We need the front shell of a camera head that sits between two tracks 66.8 mm apart and comes off forwards for service. x runs forward from its seam, on the lens axis.

- Rear shell: a spigot 59.9 × 37.9 mm (60.9 × 38.9 mm for its first 6.3 mm) enters 11.5 mm, with a 1.5 mm seal cord at x = 9 and M3 threads facing down at x = 4, y = ±21.5.
- Camera: on the rear shell, board 32 mm square, lens 14 mm in diameter ending at x = 33.6.
- Window: 33.5 mm square, M3 screws at ±12.4 mm both ways, O-ring 20 × 1.5.
- Six LEDs, 8 mm domes 13 mm long with 9.2 × 2 mm flanges, at y = ±24.5, pitch 11 mm, each with an O-ring 7.5 × 1.5. Their boards take M2 screws at y = ±17.2, z = ±9.

It must hold out water to IP67 and bear 200 N pressing down on its nose.

The shell is milled from 6061-T6, 65 mm wide, which leaves 0.9 mm to each track. It is 34 mm long, so the lens stops 0.4 mm behind the face.

The room is 60 × 38 mm and 24.5 mm deep, leaving a front wall of 9.5 mm. That thickness holds the LED glands: 10.3 mm bores, 4 mm deep, where flange and O-ring sit one behind the other. The LED holes are 8.5 mm, so each LED floats in its ring. The cheeks slope back 15° beside a 37 mm flat for the window, and the domes stand clear of them.

The two screws come from below, where a driver reaches them between the tracks. The bore is relieved by 0.5 mm for its first 6.5 mm, then tapers in, so the seal passes the screw holes without being cut.

The top is slightly crowned and falls 2° forward; brow and chin have 1 mm chamfers.

The part in CadQuery (millimetres):

```python
"""Head front."""

import math
import cadquery as cq

CORD = 1.5
SEAL_W = 2
SEAL_DEPTH = 1.15
WINDOW_RING = 20
HEAD_SEAM = 149.5
HEAD_X1 = 183.5
HEAD_W = 65
HEAD_UP = 23
HEAD_DOWN = 22
HEAD_CROWN_R = 300
HEAD_CORNER = 4
HEAD_SLOPE = 2
HEAD_FACE_W = 37
CHEEK_ANGLE = 15
BROW = 1
CHIN = 1
HEAD_L = HEAD_X1 - HEAD_SEAM
BROW_Z = HEAD_UP - HEAD_L * math.tan(math.radians(HEAD_SLOPE)) - BROW
HEAD_ROOM, HEAD_ROOM_DEPTH = (60, 38, 6), 24.5
SPIGOT_GROOVE_AT = 9
RELIEF = 0.5
RELIEF_L = 6.5
RELIEF_ANGLE = 30
HEAD_SCREW_AT, HEAD_SCREW_Y = 4, 21.5  # from below, so that the head opens between the tracks
WINDOW_SCREW = 12.4
LED_Y = 24.5
LED_PITCH = 11
LED_D = 8
LED_FLANGE, LED_BORE = (9.2, 2), 8.5  # each LED floats in its O-ring
LED_GLAND, LED_GLAND_EDGE = (LED_D + 2 * SEAL_DEPTH, LED_FLANGE[1] + SEAL_W), 0.15
LENS_BORE = 17
LAMP_SCREW = (7.3, 9)
PITCH = {2: 0.4, 3: 0.5}
CLEAR = {3: 3.4}
SUNK_HEAD = {3: 6.72}
LEAD_IN = 0.3
BOTH = (-1, 1)


def tapped(part, plane, points, m, depth):
    """Tapped blind holes, with the core drilled two pitches deeper."""
    return (
        part.copyWorkplane(cq.Workplane(plane))
        .pushPoints(points)
        .hole(m, depth)
        .copyWorkplane(cq.Workplane(plane))
        .pushPoints(points)
        .hole(m - PITCH[m], depth + 2 * PITCH[m])
    )


def grown(shape, by):
    """Length, width and corner radius of a rounded rectangle, grown all round."""
    return shape[0] + 2 * by, shape[1] + 2 * by, shape[2] + by


def rounded(length, width, radius):
    return cq.Sketch().rect(length, width).vertices().fillet(radius)


HEAD_RELIEF = grown(HEAD_ROOM, RELIEF)


def head_section(width, corner):
    """Across the head: a flat bottom and a crowned top."""
    edge = HEAD_UP - HEAD_CROWN_R + math.sqrt(HEAD_CROWN_R ** 2 - (width / 2) ** 2)
    return (
        cq.Workplane("YZ")
        .moveTo(-width / 2, edge)
        .lineTo(-width / 2, -HEAD_DOWN)
        .lineTo(width / 2, -HEAD_DOWN)
        .lineTo(width / 2, edge)
        .threePointArc((0, HEAD_UP), (-width / 2, edge))
        .close()
        .extrude(HEAD_L)
        .edges("|X")
        .fillet(corner)
    )


def head_side():
    """From the side: the facet that falls toward the front, the brow and the chin."""
    top = HEAD_UP - 0.05
    fall = math.tan(math.radians(HEAD_SLOPE))
    brow_x = (HEAD_L + BROW_Z - top) / (1 - fall)
    return (
        cq.Workplane("XZ")
        .polyline([
            (0, -HEAD_DOWN),
            (HEAD_L - CHIN, -HEAD_DOWN),
            (HEAD_L, CHIN - HEAD_DOWN),
            (HEAD_L, BROW_Z),
            (brow_x, top - brow_x * fall),
            (0, top),
        ])
        .close()
        .extrude(HEAD_W, both=True)
    )


def head_plan():
    """From above: the face between the two cheeks."""
    cheek_x = HEAD_L - (HEAD_W - HEAD_FACE_W / 2) * math.tan(math.radians(CHEEK_ANGLE))
    return (
        cq.Workplane("XY")
        .polyline([
            (0, -HEAD_W),
            (cheek_x, -HEAD_W),
            (HEAD_L, -HEAD_FACE_W / 2),
            (HEAD_L, HEAD_FACE_W / 2),
            (cheek_x, HEAD_W),
            (0, HEAD_W),
        ])
        .close()
        .extrude(HEAD_W, both=True)
    )


WINDOW_SCREWS = [(a * WINDOW_SCREW, b * WINDOW_SCREW) for a in BOTH for b in BOTH]
LEDS = [(s * LED_Y, k * LED_PITCH) for s in BOTH for k in (-1, 0, 1)]
LAMP_SCREWS = [(s * (LED_Y - LAMP_SCREW[0]), k * LAMP_SCREW[1]) for s in BOTH for k in BOTH]
HEAD_SCREWS = [(HEAD_SCREW_AT, s * HEAD_SCREW_Y) for s in BOTH]

ROOM_FLOOR = cq.Plane(origin=(HEAD_ROOM_DEPTH, 0, 0), xDir=(0, 1, 0), normal=(-1, 0, 0))
FRONT = cq.Plane(origin=(HEAD_L, 0, 0), xDir=(0, 1, 0), normal=(1, 0, 0))
UNDERSIDE = cq.Plane(origin=(0, 0, -HEAD_DOWN), xDir=(1, 0, 0), normal=(0, 0, -1))

shell = head_section(HEAD_W, HEAD_CORNER).intersect(head_side()).intersect(head_plan())

room = cq.Workplane("YZ").placeSketch(rounded(*HEAD_ROOM)).extrude(HEAD_ROOM_DEPTH)
relief = cq.Workplane("YZ").placeSketch(rounded(*HEAD_RELIEF)).extrude(RELIEF_L)
relief_end = (
    cq.Workplane("YZ", origin=(RELIEF_L, 0, 0))
    .placeSketch(rounded(*HEAD_RELIEF))
    .extrude(SPIGOT_GROOVE_AT - RELIEF_L, taper=RELIEF_ANGLE)
)
shell = shell.cut(room).cut(relief).cut(relief_end)

mouth = (HEAD_RELIEF[0] / 2 + 0.5, HEAD_RELIEF[1] / 2 + 0.5)
shell = (
    shell.faces("<X")
    .edges(cq.selectors.BoxSelector((-1, -mouth[0], -mouth[1]), (1, mouth[0], mouth[1]), boundingbox=True))
    .chamfer(LEAD_IN)
)

# The face groove for the O-ring of the window
ring_groove = (
    cq.Workplane(FRONT)
    .circle((WINDOW_RING + CORD + SEAL_W) / 2)
    .circle((WINDOW_RING + CORD - SEAL_W) / 2)
    .extrude(-SEAL_DEPTH)
)
shell = shell.cut(ring_groove)

# Lens, LED glands and LEDs
shell = (
    shell.copyWorkplane(cq.Workplane(ROOM_FLOOR))
    .pushPoints([(0, 0)])
    .hole(LENS_BORE)
    .copyWorkplane(cq.Workplane(ROOM_FLOOR))
    .pushPoints(LEDS)
    .cskHole(LED_GLAND[0], LED_GLAND[0] + 2 * LED_GLAND_EDGE, 90, depth=LED_GLAND[1])
    .copyWorkplane(cq.Workplane(ROOM_FLOOR))
    .pushPoints(LEDS)
    .hole(LED_BORE)
)

# Lamp board screws, window screws and shell screws
shell = tapped(shell, ROOM_FLOOR, LAMP_SCREWS, 2, 5.2)
shell = tapped(shell, FRONT, WINDOW_SCREWS, 3, 6.4)
shell = (
    shell.copyWorkplane(cq.Workplane(UNDERSIDE))
    .pushPoints(HEAD_SCREWS)
    .cskHole(CLEAR[3], SUNK_HEAD[3], 90, depth=HEAD_DOWN - HEAD_RELIEF[1] / 2)
)

result = shell
```
